This housing holds a target aircraft's rudder and elevator drives. Datum: 1.5 mm ahead of the inside of its front wall, at the level of two 12 mm square rams that slide fore and aft, 26 mm each side of centre. It hangs on M4 tabs: two 12 mm ahead, 36 up and 30 each side; one central, 169 aft and 24 up. Each ram's screw starts in a 19 mm bearing at the front and pushes or pulls with up to 570 N. The rams leave at the rear, where the rod pins come as near as 130 mm aft. Motors reach 41 mm down. A motor bracket's pillars take M4 screws, 17 above and below centre. Six switches under the rams need two M3 screws each; a 32 x 16 mm socket faces aft. The port ram's switch pin, 24 mm below its axis, may roll sideways by only 0.2 mm. Quantity 4,800 yearly.

Bearings, guides, switches and tabs must all keep their places to each other, so one strip of 3 mm S355MC is bent into a trough 123 mm long and 104 wide. Its ends turn outward as lips that rest on the tabs, so the case hangs from them and three screws hold it.

The rear wall guides the rams and stops them turning with their screws. The port guide is broached to 12.05 mm: the ram can roll by 0.24 degrees, which moves the switch pin by 0.1 mm. The other ram has no need of such accuracy, so its hole is cut at 12.3 mm and left.

The rear lip is cut back to a tongue 20 mm wide, which passes between the rams. The floor is 45 mm down, 4 mm clear of the motors.

A stalled drive sets the sheet's thickness. The ram's 570 N act 36 mm below the front tabs, which makes 20.5 N m. The floor and the tongue take some 40% of that; the other 12.3 N m come mostly on that ram's half of the front bend, 52 mm wide. They would stress a 1.5 mm sheet to about 630 MPa, where S355 yields at 355; 3 mm brings this down to about 160 MPa. S355MC is the grade for cold forming, and takes the bends' 2 mm inside radius at that thickness.

The second 1.5 mm lies outside the walls and floor and on top of the lips, so that all inside keeps its place. The front face thus stands 1.5 mm ahead of the datum, from which all sizes still count. The rear face, with the socket on it, is 121.5 mm aft, 8.5 mm short of the nearest rod pin. The tab screws are M4 x 8, 2 mm longer than 1.5 mm lips would need.

A laser cuts the many holes in the flat, those that must line up are drilled in a jig, and zinc keeps off rust.

The part in CadQuery (millimetres):

```python
"""Servo case."""

import math
import cadquery as cq

PORT, STARBOARD = 1, -1
SIDES = (PORT, STARBOARD)
CLEAR = {3: 3.4, 4: 4.5, 5: 5.5, 6: 6.6, 8: 9, 12: 12.5}  # clearance holes
DECK_Z = 1302  # longeron centres
TRUSS_D = 12
DOOR_REAR_Y, STERN_Y = 1876, 2555
STERN_DECK_Z = 1260
CROSS_Y = {"tank": 688, "front spar": 894.5, "rear spar": 1148.5, "door": 1294, "hinge": 1862, "servo": 2075}
TAB_HOLE = 16
THROW = 15
HORN_L = 45
BEND_R = 2
LOOM_SOCKET = (32, 16, 12)
LOOM_SCREW_X = 22
SERVO_ORIGIN = (0, 1890, 1260)
SERVO_L = 120
SERVO_W = 104
SERVO_FLOOR = -45
SERVO_T = 3  # at 1.5 a stalled ram would bend the front past its yield
SERVO_PROUD = 1.5  # the end walls stand so far outside the datum and SERVO_L, so that all inside keeps its place
CHANNEL_X = 26
SERVO_TAB_X = 30
PILLAR_Z = 17
SCREW_D = 6
SERVO_BEARING = (SCREW_D, 19, 6)
RAM = 12
TRIP_Y = 90
RAM_GUIDES = (RAM + 0.05, RAM + 0.3)  # rudder and elevator. The rudder's is broached, so that its screw can't roll the trip pin off a centring leaf
LIMIT_SWITCH = (20, 8, 26)
LIMIT_SCREW = 6
LEAF_OUT = 3.4
LEAF_PRESS = 0.8
SKID_SHIFT = 4.5
LOOM_Z = -10

TAB_Z = DECK_Z - TRUSS_D / 2  # trays hang from here
RAM_TRAVEL = HORN_L * math.sin(math.radians(THROW))
SERVO_TAB_Z = DECK_Z + (STERN_DECK_Z - DECK_Z) * (CROSS_Y["servo"] - DOOR_REAR_Y) / (STERN_Y - DOOR_REAR_Y) - TRUSS_D / 2


def drill(points, d):
    """Upright holes through all, at points on the plan."""
    return cq.Workplane("XY", origin=(0, 0, -100)).pushPoints(points).circle(d / 2).extrude(200)


SOCKET_SCREWS = [(way * LOOM_SCREW_X, 0) for way in SIDES]


def socket_holes(plane):
    """For a loom socket and its screws."""
    socket = cq.Workplane(plane).box(LOOM_SOCKET[0] + 0.4, LOOM_SOCKET[1] + 0.4, 10).edges("|Y").fillet(2)
    screws = cq.Workplane(plane).workplane(offset=-5).pushPoints(SOCKET_SCREWS).circle(CLEAR[3] / 2).extrude(10)
    return socket.union(screws)


CHANNELS = [(side * CHANNEL_X, 0) for side in SIDES]
PILLARS = [(0, way * PILLAR_Z) for way in SIDES]
TRIP_PIN = (3, 30)
STROKE_LEAD = (0.5, 0)  # the slanted rudder rod moves its ram further forward than aft
SWITCH_REACH = TRIP_PIN[0] / 2 + LEAF_OUT - LEAF_PRESS + LIMIT_SWITCH[1] / 2  # from the trip pin where it presses
LIMITS = [(x, TRIP_Y - lead + way * (RAM_TRAVEL + SWITCH_REACH)) for (x, _), lead in zip(CHANNELS, STROKE_LEAD) for way in SIDES]
CENTRING = [(CHANNEL_X + way * SWITCH_REACH, TRIP_Y + way * SKID_SHIFT) for way in SIDES]
LIMIT_SCREWS = [(x + way * LIMIT_SCREW, y) for x, y in LIMITS for way in SIDES]
LIMIT_SCREWS += [(x, y + way * LIMIT_SCREW) for x, y in CENTRING for way in SIDES]
SERVO_SOCKET = cq.Plane(origin=(0, SERVO_L, LOOM_Z), xDir=(0, 0, 1), normal=(0, 1, 0))

front, rear = (CROSS_Y[name] - SERVO_ORIGIN[1] for name in ("hinge", "servo"))
top, back, floor = TAB_Z - SERVO_ORIGIN[2], SERVO_TAB_Z - SERVO_ORIGIN[2], SERVO_FLOOR - SERVO_T
front_wall, rear_wall = -SERVO_PROUD, SERVO_L + SERVO_PROUD

# the two faces of the bent sheet, as (y, z) corners
near = [
    (front + 7.5, top),
    (front_wall, top),
    (front_wall, floor),
    (rear_wall, floor),
    (rear_wall, back),
    (rear - 7.5, back),
]
far = [
    (front + 7.5, top + SERVO_T),
    (front_wall + SERVO_T, top + SERVO_T),
    (front_wall + SERVO_T, floor + SERVO_T),
    (rear_wall - SERVO_T, floor + SERVO_T),
    (rear_wall - SERVO_T, back + SERVO_T),
    (rear - 7.5, back + SERVO_T),
]
case = cq.Workplane("YZ", origin=(-SERVO_W / 2, 0, 0)).polyline(near + far[::-1]).close().extrude(SERVO_W)

inside = [near[1], far[2], far[3], near[4]]
outside = [far[1], near[2], near[3], far[4]]
for corners, radius in ((inside, BEND_R), (outside, BEND_R + SERVO_T)):
    for y, z in corners:
        case = case.edges(cq.selectors.NearestToPointSelector((0, y, z))).fillet(radius)

# a tongue passes between the rams
case = case.cut(
    cq.Workplane("XY", origin=(0, SERVO_L + 6, back))
    .pushPoints([(side * (SERVO_W / 2 + 10), 50) for side in SIDES])
    .box(SERVO_W, 100, 10)
)

case = case.cut(drill([*((side * SERVO_TAB_X, front + TAB_HOLE) for side in SIDES), (0, rear - TAB_HOLE)], CLEAR[4]))
case = case.cut(drill(LIMIT_SCREWS, CLEAR[3]))

# front wall
front_cut = cq.Workplane("XZ", origin=(0, 5, 0))
case = case.cut(front_cut.pushPoints(CHANNELS).circle(SERVO_BEARING[1] / 2).extrude(10))
case = case.cut(cq.Workplane("XZ", origin=(0, 5, 0)).pushPoints(PILLARS).circle(CLEAR[4] / 2).extrude(10))

# rear wall
for (x, z), guide in zip(CHANNELS, RAM_GUIDES):
    case = case.cut(cq.Workplane("XY", origin=(x, SERVO_L, z)).box(guide, 10, guide))
case = case.cut(socket_holes(SERVO_SOCKET))

result = case
```
